This upright wall of a welding positioner's pedestal carries the tilt gearbox. Datum: tilt axis, seen from the gearbox side.

- Base plate: top 945 mm below, 470 wide. A box 390 wide joins it behind.
- Gearbox: seat ring 402 across in front; its 353 body passes through. Four M6 fixture screws pass on a 378 circle at 45°.
- Guard: eight M5 screws from behind, 620 circle, 15°, 55°, 95° and 135° either side of the top.
- On the centre line below: M20 stop screw at 345; cable opening 96 x 26 at 395 with M5 screws 114 apart; M6 earth screws at 625 and 660.
- Sensor lead, 11 mm passage: 84 left, 381 down.
- Cable-chain screws, M6: 61 right, 363 down; 83 right, 359 down.
- Loads: 8,300 Nm overturning, 7,840 Nm torque.
- The 300 kg pedestal hangs from one 24 mm shackle pin above the axis, within 415 mm radius.
- 40 a year.

Everything here lies in one plane, so a single 15 mm S355 plate does the job. The laser cuts the outline and openings; drilling and tapping follow.

The overturning moment reaches the plate as a push and a pull of about 8,300 / 0.402 = 20.6 kN at the top and bottom of the seat ring. The box behind takes them on. A 357 mm bore leaves 2 mm round the gearbox body.

The head is a 640 mm disc, which leaves 10 mm of plate outside the guard screws' centres. Below it the plate is 410 mm wide and spreads to 470 mm at the base.

For lifting, an ear 80 mm wide rises above the head with a 26 mm hole 345 mm over the axis. The plate beside the hole sees 2,943 / (2 x 27 x 15) = 3.6 MPa.

Earth, cable and chain screws go into threads cut in the plate, so nobody has to hold nuts inside the pedestal.

The model, in CadQuery:

```python
"""Front plate. Origin on the tilt axis, in the rear face; z points to the gearbox side, y up."""

import math
import cadquery as cq


def circle_of(pcd, count, start=0, pitch=None):
    """Hole centres on a pitch circle, evenly spaced or `pitch` degrees apart."""
    turns = [math.radians(start + k * (pitch or 360 / count)) for k in range(count)]
    return [(pcd / 2 * math.cos(a), pcd / 2 * math.sin(a)) for a in turns]


def both_sides(points):
    """Each point and its mirror image across the sketch's upright axis."""
    return [(side * u, v) for u, v in points for side in (-1, 1)]


TILT_Z = 960  # floor to the tilt axis
CLEAR = {4: 4.5, 5: 5.5, 6: 6.6, 8: 9, 10: 11, 12: 13.5, 16: 17.5, 20: 22}
HOLD_D = 7
SENSOR_M = 12
BASE_T = 15
BASE_HALF = 235
FRONT_T = 15
FRONT_HALF = 205
FOOT_Z, FOOT_BLEND = 165, 50
FRONT_HEAD_D, FRONT_BORE = 640, 357  # round head behind the guard
LIFT_EAR_D, LIFT_HOLE_D, LIFT_EAR = 80, 26, (0, 345)  # takes a shackle, to crane the pedestal alone
EARTH_M, EARTH_Z, BOND_Z = 6, 300, 335  # earth screws for the supply and for the bond to the arm
EARTH_SCREWS = [(0, z - TILT_Z) for z in (EARTH_Z, BOND_Z)]
SEAT_HOLDS = circle_of(378, 4, 45)
GUARD_M = 5
GUARD_SCREWS = circle_of(620, 4, -45, 40)  # those right of the centre line, put in from behind
TILT_SENSOR = circle_of(780, 1, 257.5)[0]
STOP_R = 345
STOP_M = 20
EAR_M = 6
EAR_SCREWS = circle_of(736, 2, 279.5, 3.5)
ENTRY_R = 395
ENTRY_WINDOW = (96, 26)
ENTRY_RADIUS = 6
ENTRY_M = 5
ENTRY_SCREWS = [(-57, 0), (57, 0)]


def about_v(half):
    """A half outline, completed across the sketch's upright axis."""
    return half + [(-u, v) for u, v in reversed(half)]


foot_low, foot_high = FOOT_Z - TILT_Z, FOOT_Z + FOOT_BLEND - TILT_Z

column = (
    cq.Workplane("XY")
    .polyline(about_v([(BASE_HALF, BASE_T - TILT_Z), (BASE_HALF, foot_low), (FRONT_HALF, foot_high), (FRONT_HALF, 0)]))
    .close()
    .extrude(FRONT_T)
    .edges("|Z")
    .edges(cq.selectors.BoxSelector((-BASE_HALF - 1, foot_low - 1, -1), (BASE_HALF + 1, foot_high + 1, FRONT_T + 1)))
    .fillet(40)
)
head = cq.Workplane("XY").circle(FRONT_HEAD_D / 2).extrude(FRONT_T)
lift_ear = cq.Workplane("XY").slot2D(2 * LIFT_EAR[1] + LIFT_EAR_D, LIFT_EAR_D, 90).extrude(FRONT_T)

# The window and the two threads for a cable entry frame.
entry_window = (
    cq.Workplane("XY")
    .center(0, -ENTRY_R)
    .rect(*ENTRY_WINDOW)
    .extrude(FRONT_T)
    .edges("|Z")
    .fillet(ENTRY_RADIUS)
)
entry_screws = [(u, v - ENTRY_R) for u, v in ENTRY_SCREWS]

result = (
    column.union(head)
    .union(lift_ear)
    .cut(entry_window)
    .faces(">Z")
    .workplane(origin=(0, 0, 0))
    .pushPoints([(0, 0)]).hole(FRONT_BORE)
    .pushPoints(entry_screws).hole(ENTRY_M)
    .pushPoints([LIFT_EAR]).hole(LIFT_HOLE_D)
    .pushPoints(both_sides(GUARD_SCREWS)).hole(CLEAR[GUARD_M])
    .pushPoints([(0, -STOP_R)]).hole(CLEAR[STOP_M])
    .pushPoints(SEAT_HOLDS).hole(HOLD_D)
    .pushPoints([TILT_SENSOR]).hole(SENSOR_M - 1)
    .pushPoints(EAR_SCREWS).hole(EAR_M)
    .pushPoints(EARTH_SCREWS).hole(EARTH_M)
)
```
